This is the output flange of a small robot, 1000 a year. Its front is ISO 9409-1-31.5-4-M5, and its height is measured from the reducer's output face, with the front at 17.5 mm. The reducer has a Ø24 boss that stands 2 mm proud of its fixed case, four M3 threads on Ø14 and a hole for a 3 mm clocking pin 8 mm off the axis. A lip seal runs on the Ø40 rim from 1 to 5 mm. A tool clamp grips the rim's front 10 mm and bears on a flat 19 mm from the axis. Air comes in on the axis through a Ø8 x 8 mm gland at the rear, and must pass into the clamp 6 mm behind the front, at a 4 x 1 mm O-ring. The tool's 60 N acts 53 mm ahead of the front and 100 mm off the axis.

The load acts √(70.5² + 100²) = 122 mm from the screwed joint and tilts it with 60 x 0.122 = 7.3 Nm. On the small Ø14 circle that is about 7.3 / 0.014 = 520 N a screw, when it tips over two opposite ones, well within an M3. Threads that users work often, and a rim under a lip seal, call for steel, so it is 42CrMo4, turned and blackened, with holes and flat done on the mill.

A 1.5 mm skirt at the back centres it on the reducer's boss and stays 0.5 mm off the case. The M3 screws go in from the front, in Ø6.2 wells, with their heads level with the floor of the Ø20 recess, so tools still sit flat. The wells nick the recess's wall by 0.1 mm.

The flat is 1 mm deep and covers only the clamp's 10 mm, which leaves the seal a full round rim. Air goes from the gland's Ø8 seat through a 3 mm chamber, then out by a 2 mm drilling between two screw wells to the flat. The O-ring sits there in a recess 0.8 mm deep. No port is needed in the front face.

The part in build123d (millimetres):

```python
"""Tool flange."""

import math
from collections import namedtuple
from build123d import *

def polar(radius, angle, centre=(0, 0)):
    return centre[0] + radius * math.cos(math.radians(angle)), centre[1] + radius * math.sin(math.radians(angle))


def ring(pcd, count, first=0, centre=(0, 0)):
    return [polar(pcd / 2, first + 360 * k / count, centre) for k in range(count)]


def on_z(z, spots):
    return [(x, y, z) for x, y in spots]


Cut = namedtuple("Cut", "kind spots up d depth")
BACK = (-1, 0, 0)
UP = (0, 0, 1)
DOWN = (0, 0, -1)
CENTRE = [(0, 0)]
PITCH = {2.5: 0.45, 3: 0.5, 4: 0.7, 5: 0.8, 6: 1.0, 8: 1.0}  # M8 is the fine thread
CLEAR = {2.5: 2.9, 3: 3.4, 4: 4.5, 5: 5.5, 6: 6.6}
SINK_HEAD = 2.24  # ISO 10642 head, in screw diameters
LEAD_IN = 0.5
CLOCK_PIN = (3, 8)
Reducer = namedtuple("Reducer", "size flange_d body_d boss_d body flange case_pcd case_screw case_count out_pcd out_screw out_count first_hole pin shaft bore grams")
CUP_11 = Reducer(11, 53, 40, 24, 19, 4, 46.5, 3, 4, 18, 3, 4, 45, (0, 9), 6, 0, 170)
BORED_11 = CUP_11._replace(out_pcd=14, pin=(0, 8), shaft=10, bore=3.5)
OUTPUT_PILOT = 1.5
FLANGE_T = 17.5
AIR_TUBE = 3
FLANGE_D, FLANGE_PCD, FLANGE_RECESS, FLANGE_RECESS_DEPTH, FLANGE_PIN = 40, 31.5, 20, 4, 5
FLANGE_SCREWS, FLANGE_SCREW_SEAT = ring(BORED_11.out_pcd, BORED_11.out_count, 45), FLANGE_T - FLANGE_RECESS_DEPTH - 3
FLANGE_FLAT, FLANGE_PORT, FLANGE_BORE, GLAND_END = 19, 6, 8, 8
RIM_PORT, SEAL_RECESS = [(-FLANGE_FLAT, 0, FLANGE_T - FLANGE_PORT)], (6.3, 0.8)  # for O-rings 4 x 1
FLANGE_CUTS = {
    "pilot recess": Cut("seat", on_z(FLANGE_T, CENTRE), UP, FLANGE_RECESS, FLANGE_RECESS_DEPTH),
    "screw wells": Cut("recess", on_z(FLANGE_T, FLANGE_SCREWS), UP, 6.2, FLANGE_T - FLANGE_SCREW_SEAT),
    "screw holes": Cut("drill", on_z(FLANGE_SCREW_SEAT, FLANGE_SCREWS), UP, CLEAR[BORED_11.out_screw], FLANGE_SCREW_SEAT + 0.5),
    "tool threads": Cut("tap", on_z(FLANGE_T, ring(FLANGE_PCD, 4, 45)), UP, 5, 8),
    "pin hole": Cut("ream", on_z(FLANGE_T, [(FLANGE_PCD / 2, 0)]), UP, FLANGE_PIN, 7),
    "output seat": Cut("seat", on_z(-OUTPUT_PILOT, CENTRE), DOWN, CUP_11.boss_d, OUTPUT_PILOT),
    "output pin hole": Cut("ream", [(0, -BORED_11.pin[1], 0)], DOWN, CLOCK_PIN[0], 4.5),
    "gland seat": Cut("ream", on_z(0, CENTRE), DOWN, FLANGE_BORE, GLAND_END),
    "air chamber": Cut("flat drill", on_z(GLAND_END, CENTRE), DOWN, AIR_TUBE, FLANGE_T - FLANGE_PORT - GLAND_END + 0.7),
    "seal recess": Cut("recess", RIM_PORT, BACK, *SEAL_RECESS),
    "air way": Cut("blind drill", RIM_PORT, BACK, 2, FLANGE_FLAT),
}
ADAPTER_T = 10


def block(x0, x1, y0, y1, z0, z1):
    return Solid.make_box(abs(x1 - x0), abs(y1 - y0), abs(z1 - z0), Plane((min(x0, x1), min(y0, y1), min(z0, z1))))


def remove(solids):
    add(solids, mode=Mode.SUBTRACT)


def chamfered(section):
    """A half section of corners (diameter, z) or (diameter, z, chamfer) as points (radius, z)."""
    corners = [Vector(c[0] / 2, c[1]) for c in section]
    points = []
    for k, corner in enumerate(corners):
        neighbours = (corners[k - 1], corners[(k + 1) % len(corners)])
        points += [corner + (n - corner).normalized() * section[k][2] for n in neighbours] if len(section[k]) > 2 else [corner]
    return [(p.X, p.Y) for p in points]


def turned(section):
    return Solid.revolve(Face(Wire.make_polygon([(r, 0, z) for r, z in chamfered(section)])), 360, Axis.Z)


def cut_section(cut):
    d, depth = cut.d, cut.depth
    if cut.kind == "face":
        return [(0, depth), (d, depth), (d, 0), (0, 0)]
    if cut.kind == "tap":
        core, end = d - PITCH[d], depth + 3 * PITCH[d]
        return [(0, 0), (d, 0), (d, -depth), (core, -depth), (core, -end), (0, -end)]
    if cut.kind == "ream":
        return [(0, 0), (d + 0.6, 0), (d, -0.3), (d, -depth), (d - 0.2, -depth), (d - 0.2, -depth - 0.7), (0, -depth - 0.7)]
    if cut.kind == "seat":
        return [(0, 0), (d + 2 * LEAD_IN, 0), (d, -LEAD_IN), (d, -depth), (0, -depth)]
    if cut.kind == "sink":
        return [(0, 0), (SINK_HEAD * d, 0), (CLEAR[d], (CLEAR[d] - SINK_HEAD * d) / 2), (CLEAR[d], -depth), (0, -depth)]
    return [(0, 0), (d, 0), (d, -depth), (0, -depth - 0.3 * d * (cut.kind == "blind drill"))]


def machine(cuts):
    """Takes a table of round features out of the part being built."""
    for cut in cuts.values():
        tool = turned(cut_section(cut))
        remove([Plane(at, z_dir=cut.up) * tool for at in cut.spots])


def turned_piece(section, cuts=None):
    with BuildPart() as part:
        with BuildSketch(Plane.XZ):
            Polygon(*chamfered(section), align=None)
        revolve(axis=Axis.Z)
        machine(cuts or {})
    return part.part


TOOL_FLANGE = [(0, -OUTPUT_PILOT), (FLANGE_D - 0.02, -OUTPUT_PILOT, 0.5), (FLANGE_D - 0.02, FLANGE_T, 0.8), (0, FLANGE_T)]

with BuildPart() as part:
    add(turned_piece(TOOL_FLANGE))
    remove(block(-FLANGE_D, -FLANGE_FLAT, -FLANGE_D, FLANGE_D, FLANGE_T - ADAPTER_T, FLANGE_T))
    machine(FLANGE_CUTS)

result = part.part
```
